At each end of a servo motor's rotor we need a ring from which the balancing machine can take metal. A typical rotor wants about 4 g mm corrected at each end.

The ring sits on a shaft seat of 22.02 mm, against the end of the rotor's iron core. In front, there are exactly 3 mm between core and shaft shoulder. The magnets end beside it, with their crests on a diameter of 41.7. A glass wrap is wound over them and runs 2 mm onto the ring, which has to support it. The ring must not draw the magnets' field.

It turns at 5000 rpm, reaches 95 °C or more, and must never creep on the shaft. 20,000 a year.

Steel here would short the magnets at their ends, so the ring is brass. C360 turns fast from tube and is heavy, which makes each drilled hole count.

The outside is 41.66, level with the magnets' crests, so the wrap runs on without a step. The thickness is the 3 mm that the shaft allows.

The bore is 21.97, which gives 0.05 of interference; the ring is warmed to go on. Between 20 and 95 °C brass outgrows steel by 22 × 9 × 10⁻⁶ × 75 = 0.015, so 0.035 still grips. Both edges of the bore have a 0.5 lead-in.

For balance, a 4 mm drill goes 1 mm deep at a radius of 16. With its point it removes 0.13 g, or 2.1 g mm. Two holes 30° apart make the 4 g mm asked for, and at least 1.2 mm of brass stays under them. Their places are chosen for each rotor.

The model, in OpenSCAD:

```openscad
// Balance ring.

$fn = 96;

LEAD_IN = 0.5;
SLIP = 0.04;
CORE_SEAT_D = 22;
CORE_PRESS = 0.02;
RING_PRESS = 0.05;
CORE_D = 35.7;
MAGNET_T = 3;
BALANCE_T = 3;
BALANCE_HOLE = 4;
BALANCE_DEPTH = 1;
BALANCE_R = 16;
CREST_D = CORE_D + 2 * MAGNET_T;
BALANCE_D = CREST_D - SLIP;
BALANCE_BORE = CORE_SEAT_D + CORE_PRESS - RING_PRESS;
eps = 0.01;

function lean(height, degrees) = height * tan(degrees);

function polar(radius, degrees) = [radius * cos(degrees), radius * sin(degrees)];

module drilled_hole(d, depth) {
    rotate_extrude()
        polygon([
            [0, eps],
            [d / 2, eps],
            [d / 2, -depth],
            [0, -depth - lean(d / 2, 20)]
        ]);
}

BALANCE_HOLES = [for (side = [-1, 1]) polar(BALANCE_R, 90 + side * 15)];  // each rotor is drilled to suit on the balancing machine

bore = BALANCE_BORE / 2;
rim = BALANCE_D / 2;

module balance() {
    difference() {
        rotate_extrude()
            polygon([
                [bore + LEAD_IN, 0],
                [rim, 0],
                [rim, BALANCE_T - 0.3],
                [rim - 0.3, BALANCE_T],
                [bore + LEAD_IN, BALANCE_T],
                [bore, BALANCE_T - LEAD_IN],
                [bore, LEAD_IN]
            ]);
        for (p = BALANCE_HOLES)
            translate([p[0], p[1], BALANCE_T])
                drilled_hole(BALANCE_HOLE, BALANCE_DEPTH);
    }
}

balance();
```
